This is the lower housing of a drone's slide-in battery, 200,000 a year. Datum: the middle of its lower front edge; x across, y rearward, z up. It holds a pouch cell of 25 × 42 × 8 mm on soft strips, a power socket (8 × 5 × 5 mm, 10 mm flange) at the front, centred at z 5.6, and a charge board of 25.6 × 10.7 × 0.8 mm, which starts at y 3 and is notched behind the power socket, 10.8 mm wide and as far as y 7.4, with a 7.5 mm wide USB socket facing +x at y 8.35. A lid closes at z 9.9; its four 3.4 mm clips, at x ±9 in both end walls, catch at z 2.6. The bay is 28.5 mm wide, 11 mm high and ends at y 46.5. Its floor has a channel 10.5 mm wide and 3.6 mm deep, with a catch hole ending at y 44.6, and open slots at x ±12.7. One thumb must free the pack. It must refuse to enter upside down and survive 0.8 m parcel drops.

A tray of 28 × 60 mm with 1 mm ABS walls leaves 0.25 mm of play each side in the bay. Its tail stands 13.5 mm out, where a thumb can reach.

The latch is a tongue moulded under the floor, 10 mm wide and 1.7 mm thick, so the floor stays closed over the cell. Bending it 1.2 mm at the ridge, 20 mm from its root, takes about 4 N (3EI/L³) and 0.8 % strain. The floor stops it at 1.9 mm, before it is overbent.

A rib 1.4 mm high under one edge enters through the bay's slot; upside down, it and the latch hit the roof. In a drop the cell pushes on a bulkhead from side to side, not on the charge board, and two ribs stop it at the rear. Two more back the socket's flange as the pack is pushed home. Slides at both ends form the clip windows, and the rear one also the gap over the latch.

CAD program (FreeCAD, mm):

```python
"""Battery case."""

import math
import FreeCAD as App
import Part
from FreeCAD import Vector

WALL = 0.9
STOUT_WALL = 1.1
PACK_W = 28
PACK_L = 60
PACK_H = 10.8
PACK_WALL = 1
PACK_RIM = PACK_H - WALL
CELL_L = 42
CELL_Y = 15
CLIP_X = 9
CLIP_W = 3.4
CLIP_FACE = 1.15
CLIP_TIP = 1.2
CLIP_CATCH = 2.6
POWER_PLUG_W = 8
POWER_PLUG_L = 5
POWER_PLUG_H = 5
POWER_Z = 5.6
PACK_KEY_X, PACK_KEY_H = 12.6, 1.4  # a rib under one edge; upside down, it and the latch strike the bay's roof
TONGUE_W, TONGUE_T, TONGUE_GAP, TONGUE_ROOT, TONGUE_END = 10, 1.7, 1.75, 31, 52.4
BARB_Y, BARB_H, RIDGE_Y, RIDGE_H = 44.4, 0.75, 51, 2.4
CHARGER_W = 25.6
CHARGER_FRONT = 3
CHARGER_Z = 1.7
CHARGER_NOTCH = (10.8, 7.4)
USB_W = 7.5
USB_Y = 8.35
BOARD_T = 0.8


def lean(height, angle):
    return abs(height) * math.tan(math.radians(angle))


def rounded_rectangle(x, y, z, w, l, r):
    """A wire around (x, y), level at z."""
    arcs = [Part.makeCircle(r, Vector(x + s * (w / 2 - r), y + t * (l / 2 - r), z), Vector(0, 0, 1), a, a + 90)
            for s, t, a in ((1, 1, 0), (-1, 1, 90), (-1, -1, 180), (1, -1, 270))]
    lines = [Part.makeLine(a.Vertexes[-1].Point, b.Vertexes[0].Point) for a, b in zip(arcs, arcs[1:] + arcs[:1])]
    return Part.Wire([edge for pair in zip(arcs, lines) for edge in pair])


def slab(x, y, root, tip, w, l, r=0, draft=0.5):
    """A rib, pad or pocket along z: w by l at its tip, with corners r there, and wider toward its root."""
    more = lean(root - tip, draft)
    if r:
        return Part.makeLoft([rounded_rectangle(x, y, root, w + 2 * more, l + 2 * more, r + more),
                              rounded_rectangle(x, y, tip, w, l, r)], True, True)
    # a wedge narrows along its y, which is then turned up or down
    wedge = Part.makeWedge(-w / 2 - more, 0, -l / 2 - more, -l / 2, -w / 2,
                           w / 2 + more, abs(tip - root), l / 2 + more, l / 2, w / 2)
    return wedge.rotated(Vector(0, 0, 0), Vector(1, 0, 0), 90 if tip > root else -90).translated(Vector(x, y, root))


def side_prism(points, reach, x=0):
    """A profile of (y, z) points, extruded by reach to each side of x."""
    wire = Part.makePolygon([Vector(x - reach, y, z) for y, z in points + points[:1]])
    return Part.Face(wire).extrude(Vector(2 * reach, 0, 0))


def at_clips(shape):
    """Copies for the lid's four clips of what is drawn at the front wall's middle."""
    return [shape.rotated(Vector(0, 0, 0), Vector(0, 0, 1), angle).translated(Vector(x, y, 0))
            for x in (-CLIP_X, CLIP_X) for y, angle in ((0, 0), (PACK_L, 180))]


def clip_windows(reach=1):
    return at_clips(slab(0, (CLIP_FACE + 0.2 - reach) / 2, CLIP_TIP - 0.1, CLIP_CATCH + 0.05, CLIP_W + 0.3, CLIP_FACE + 0.2 + reach, 0, 0))


def usb_notch(floor, play):
    """In the pack's side, from floor up through the rim."""
    return slab(PACK_W / 2, USB_Y, PACK_RIM + 1, floor, 2 * (PACK_WALL + 0.3), USB_W + 2 * play)


def latch():
    """A tongue under the floor, on a root that two fins stiffen. The wedge above it gives the mould's slide its draft."""
    under, wedge = -TONGUE_GAP - TONGUE_T, lean(PACK_L - TONGUE_ROOT, 0.55)
    tongue = side_prism([(TONGUE_ROOT - TONGUE_T, 0.1), (TONGUE_ROOT - TONGUE_T + 0.1, under), (TONGUE_END, under), (TONGUE_END, -TONGUE_GAP - lean(TONGUE_END - TONGUE_ROOT, 0.55)),
                         (TONGUE_ROOT, -TONGUE_GAP), (TONGUE_ROOT, -wedge), (PACK_L - 0.2, 0), (PACK_L - 0.2, 0.1)], TONGUE_W)
    tongue = tongue.makeFillet(0.5, [e for e in tongue.Edges if e.Length > TONGUE_W and abs(e.CenterOfMass.y - TONGUE_ROOT) < 0.01])
    tongue = tongue.common(slab(0, PACK_L / 2, WALL, under, TONGUE_W - 0.1, PACK_L))
    fins = [side_prism([(TONGUE_ROOT - 12, 0.1), (TONGUE_ROOT - TONGUE_T + 0.1, under + 0.3), (TONGUE_ROOT - 1, 0.1)],
                       STOUT_WALL / 2, s * (TONGUE_W / 2 - 1)) for s in (-1, 1)]
    # its barb, and the ridge for a thumb
    barb = side_prism([(BARB_Y - 2.6, under), (BARB_Y - 0.4, under - BARB_H), (BARB_Y, under - BARB_H), (BARB_Y, under)], TONGUE_W / 2 - 1)
    ridge = side_prism([(RIDGE_Y + y, under - z) for y, z in ((-1.2, 0), (-0.8, RIDGE_H), (0.8, RIDGE_H), (1.2, 0))], TONGUE_W / 2 - 1)
    return tongue.fuse([*fins, barb, ridge]).removeSplitter()


def ways(count, pitch):
    return [(k - (count - 1) / 2) * pitch for k in range(count)]


narrow = 2 * lean(PACK_RIM, 0.5)
case = slab(0, PACK_L / 2, PACK_RIM, 0, PACK_W - narrow, PACK_L - narrow, 1.6)
case = case.makeChamfer(0.4, [e for e in case.Edges if e.BoundBox.ZMax < 0.01])
case = case.cut(slab(0, PACK_L / 2, PACK_RIM, PACK_WALL, PACK_W - narrow - 2 * PACK_WALL, PACK_L - narrow - 2 * PACK_WALL, 0.6))
case = case.fuse(slab(0, POWER_PLUG_L / 2 + 0.7, WALL - 0.1, POWER_Z - POWER_PLUG_H / 2, STOUT_WALL, POWER_PLUG_L - 0.6))  # carries the socket
case = case.fuse([slab(s * (POWER_PLUG_W + STOUT_WALL + 0.3) / 2, PACK_WALL + 3.7, WALL - 0.1, POWER_Z + 1.5, STOUT_WALL, 5) for s in (-1, 1)])  # back its flange as the pack is pushed home
case = case.fuse(slab(0, CELL_Y - 0.7, WALL - 0.1, PACK_RIM - 1.5, PACK_W - WALL, STOUT_WALL))  # a bulkhead from side to side takes the cell's forward shock
case = case.cut(slab(0, CELL_Y - 0.7, PACK_RIM, CHARGER_Z + 2.5, POWER_PLUG_W, 2, 0, 10))  # passes the cell's leads
case = case.fuse([slab(x, (CELL_Y + CELL_L + PACK_L) / 2 - 0.15, WALL - 0.1, PACK_RIM - 1.5, STOUT_WALL, PACK_L - CELL_Y - CELL_L - 0.7) for x in ways(2, 8)])  # its rear stops
case = case.fuse([slab(x, (CHARGER_FRONT + CELL_Y) / 2, WALL - 0.1, CHARGER_Z, STOUT_WALL, CELL_Y - CHARGER_FRONT - 1) for x in (-11.4, 11.4)])  # carry the charge board
case = case.fuse(slab(0, CHARGER_NOTCH[1] + 1.2, WALL - 0.1, CHARGER_Z, CHARGER_W - 3, STOUT_WALL))
case = case.cut([*clip_windows(), usb_notch(CHARGER_Z + BOARD_T - 0.1, 0.15)])
case = case.cut(slab(0, 0, PACK_RIM + 1, POWER_Z - POWER_PLUG_H / 2, POWER_PLUG_W + 0.05, 2.6))
case = case.fuse([latch(), slab(PACK_KEY_X, PACK_L / 4, 0.1, -PACK_KEY_H, STOUT_WALL, PACK_L / 2 - 4, 0.4, 2)])

result = case.removeSplitter()
Part.show(result)
```
